The skins of our aircraft's wing are 0.9 mm polycarbonate, and buckle unless something holds them apart between the ribs. Compression reaches 5.3 MPa at 45 °C and 3 g. We place spanwise webs 34 mm apart; this one stands in the right wing, 216 mm behind the root's leading edge.

Measure outward from the web's inner end, at the boom's rib. It should run to about 635 mm. At the inner end the skins' insides lie 27.4 mm above and 11.8 below the chord plane; at the outer end, 15.0 and 6.4. They curve slightly between.

Three 3 mm plywood ribs cross it, at 110, 219 and 485 mm, and are already in place when it goes in from above. From 367 to 437 mm a servo's frame fills the room below the chord plane. The web is bonded to both skins. 150 a year, and every gram counts.

With webs 3 mm thick at that pitch, the free strips of skin are 31 mm wide. They buckle at 3.6 x 2,400 x (0.9/31)² = 7.3 MPa, which is above the 5.3 they see. The web only has to hold the skins in line, so light rigid foam is enough, and a laser cuts it from flat sheet.

Its height falls from about 39 mm to 21. Both edges follow the skins in seven short straight runs, with room for a glue line.

Where a rib crosses, the web has a slot 3.5 mm wide, open below, so it drops over the standing ribs. At most 6 mm of foam remain above each slot, and the rib is slotted from above to match.

Over the servo's frame a notch from 365 to 439 mm reaches 5 mm above the chord plane. There the web holds only the upper skin, with about 14 mm of its height left. The frame stiffens the lower one.

The model, in FreeCAD:

```python
"""Right third wing web."""

import math
import FreeCAD as App
import Part
from FreeCAD import Vector

BOND, SEAM = 0.1, 0.15  # glue lines: on a face, and between the edges of two formed halves
SKIN = 0.9
BLUNT = 1.1  # half the thickness of a trailing edge
UNDER = SKIN + BOND  # depth of what is bonded under a skin
BOOM_X = 410
TIP_X = 1310
CHORD, TIP_CHORD, TIP_SWEEP = 380, 218, 48
WING_RISE = {1: 0.092, -1: 0.040}  # greatest height above and below the chord, as a share of it
KEEL = 12  # half width
SPAR_Y, SPAR_T, RIB_T = -110, 4, 3
MIDDLE_RIB_AT = 535
FOAM_T, FOAM_PITCH, FOAM_Y, FOAM_LAP = 3, 34, -148, (3.5, 6)  # the first web; width and depth of its slot in a rib
FOAM_END = 1060
AILERON = [(650, 80), (1280, 52)]  # x of each end, hinge line ahead of the trailing edge
HORN_X = 846
COVER = (-46, 14)


def steps(a, b, count):
    return [a + (b - a) * k / count for k in range(count + 1)]


def solve(f, lo, hi):
    """Where f changes its sign between lo and hi."""
    rising = f(hi) > f(lo)
    for _ in range(40):
        mid = (lo + hi) / 2
        lo, hi = (lo, mid) if (f(mid) > 0) == rising else (mid, hi)
    return (lo + hi) / 2


def thickness(u):
    """The NACA four-digit thickness at a share u of the chord; 1 at its greatest."""
    return 10 * (0.2969 * math.sqrt(u) - 0.126 * u - 0.3516 * u ** 2 + 0.2843 * u ** 3 - 0.1036 * u ** 4)


def foil_point(le, chord, rise, v, depth=0):
    """(y, height) on one face of a section at a depth under it; v runs from 0 at the nose to 1 at the blunt trailing edge."""
    face = lambda w: (le - chord * w * w, chord * rise * thickness(w * w) + BLUNT * w * w)
    (y, z), (y0, z0), (y1, z1) = face(v), face(max(v - 1e-4, 0)), face(v + 1e-4)
    run = math.hypot(y1 - y0, z1 - z0)
    return y - depth * (z1 - z0) / run, (z + depth * (y1 - y0) / run if v else 0)


def foil_height(le, chord, rise, y, depth=0):
    return foil_point(le, chord, rise, solve(lambda v: foil_point(le, chord, rise, v, depth)[0] - y, 0, 1), depth)[1]


def wing_plan(x):
    """Leading edge and chord."""
    t = max(abs(x) - BOOM_X, 0) / (TIP_X - BOOM_X)
    return -TIP_SWEEP * t, CHORD + (TIP_CHORD - CHORD) * t


def wing_z(x, y, face, depth=0):
    """Height of the wing's upper (1) or lower (-1) face."""
    return face * foil_height(*wing_plan(x), WING_RISE[face], y, depth)


class Flap:
    """An aileron. Its hinge runs from station a to station b (x, y) of the surface height(x, y, face, depth)."""

    def __init__(self, height, a, b, horn_x):
        ends = [Vector(x, y, (height(x, y, 1) + height(x, y, -1)) / 2) for x, y in (a, b)]
        self.radii = [(height(x, y, 1) - height(x, y, -1)) / 2 for x, y in (a, b)]
        self.start, self.length = ends[0], (ends[1] - ends[0]).Length
        self.axis = (ends[1] - ends[0]).normalize()
        self.ahead = Vector(-self.axis.y, self.axis.x, 0).normalize()
        self.horn = (horn_x - a[0]) / self.axis.x

    def spot(self, x, y=0):
        """The point at x along the hinge and y ahead of it."""
        return self.start + self.axis * x + self.ahead * y

    def radius(self, x):
        """Nose radius at x along the hinge."""
        return self.radii[0] + (self.radii[1] - self.radii[0]) * x / self.length


wing_te = lambda x: wing_plan(x)[0] - wing_plan(x)[1]
RIGHT = Flap(wing_z, *[(x, wing_te(x) + ahead) for x, ahead in AILERON], HORN_X)


class Rib:
    """A flat web that stands between the skins from plan point a to b; its x runs from a, its y is the height."""

    def __init__(self, height, a, b, thick=RIB_T):
        self.height, self.a, self.b, self.thick = height, Vector(a[0], a[1], 0), Vector(b[0], b[1], 0), thick
        self.length = (self.b - self.a).Length
        self.way = (self.b - self.a).normalize()

    def spot(self, s, t=0):
        return self.a + self.way * s + Vector(self.way.y, -self.way.x, 0) * t

    def edge(self, s, face):
        sides = [self.spot(s, t) for t in (-self.thick / 2, self.thick / 2)]
        return face * min(face * self.height(p.x, p.y, face, UNDER) for p in sides)

    def middle(self, s):
        return (self.edge(s, 1) + self.edge(s, -1)) / 2

    def straight(self, along):
        return [Vector(s, self.edge(s, face), 0) for face in (1, -1) for s in along[::face]]

    def lap(self, web):
        """Where a foam web is slotted over this rib: along the web, and the height at which their slots meet."""
        s = (web.a.y - self.a.y) / (self.b.y - self.a.y) * self.length
        return self.spot(s).x - web.a.x, max(self.edge(s, 1) - FOAM_LAP[1], self.middle(s))


BEHIND_SPAR = SPAR_Y - SPAR_T / 2 - BOND
web_ahead = lambda flap, x: flap.radius(x) + 1.5 + RIB_T / 2


def hinge_rib(x, rear):
    ahead = solve(lambda y: RIGHT.spot(x, y).y - BEHIND_SPAR + 0.15, 0, 300)
    return Rib(wing_z, RIGHT.spot(x, ahead), RIGHT.spot(x, -rear))


def bay_rib(x):
    along = (x - AILERON[0][0]) / RIGHT.axis.x
    return Rib(wing_z, (x, BEHIND_SPAR), (x, RIGHT.spot(along, web_ahead(RIGHT, along) + RIB_T / 2 + 0.4).y))


in_wing = lambda x, y, face, depth: wing_z(x, y, face, depth + 0.06)  # a thicker glue line round the nose
MIDDLE_RIB = Rib(wing_z, (MIDDLE_RIB_AT, BEHIND_SPAR), (MIDDLE_RIB_AT, wing_te(MIDDLE_RIB_AT) + 30))
INNER_HINGE_RIB = hinge_rib(-RIB_T / 2, 62)
SERVO_RIB = bay_rib(910)
WEB_Y = FOAM_Y - 2 * FOAM_PITCH
WING_WEB = Rib(in_wing, (BOOM_X + KEEL + RIB_T + 2 * BOND, WEB_Y), (FOAM_END, WEB_Y), FOAM_T)
SLOTTED_RIBS = [MIDDLE_RIB, INNER_HINGE_RIB, SERVO_RIB]
SERVO_NOTCH = 5  # top of the notch over the servo's bay


def window(u0, u1, top, r=0):
    """A cutter from below the web up to a height, with its upper corners rounded."""
    box = Part.makeBox(u1 - u0, top + 30, 2 * FOAM_T, Vector(u0, -30, -FOAM_T))
    if r:
        corners = [e for e in box.Edges
                   if abs(e.Vertexes[0].Z - e.Vertexes[-1].Z) > FOAM_T and e.CenterOfMass.y > 0]
        box = box.makeFillet(r, corners)
    return box


def make_foam_web(web, notches=()):
    """It is bonded to both skins, and slotted from below where it crosses a rib."""
    half = FOAM_LAP[0] / 2
    points = web.straight(steps(0, web.length, math.ceil(web.length / 100)))
    face = Part.Face(Part.makePolygon(points + points[:1]))
    face.translate(Vector(0, 0, -FOAM_T / 2))
    part = face.extrude(Vector(0, 0, FOAM_T))
    slots = [window(s - half, s + half, z + SEAM) for s, z in [rib.lap(web) for rib in SLOTTED_RIBS]]
    for cutter in [*slots, *notches]:
        part = part.cut(cutter)
    return part


web = WING_WEB
ahead = web.a.y - RIGHT.spot(RIGHT.horn).y
ends = [RIGHT.spot(RIGHT.horn + x, ahead).x - web.a.x for x in (COVER[0] - 7, COVER[1] + 7)]

result = make_foam_web(web, [window(*ends, SERVO_NOTCH, 2)])
Part.show(result)
```
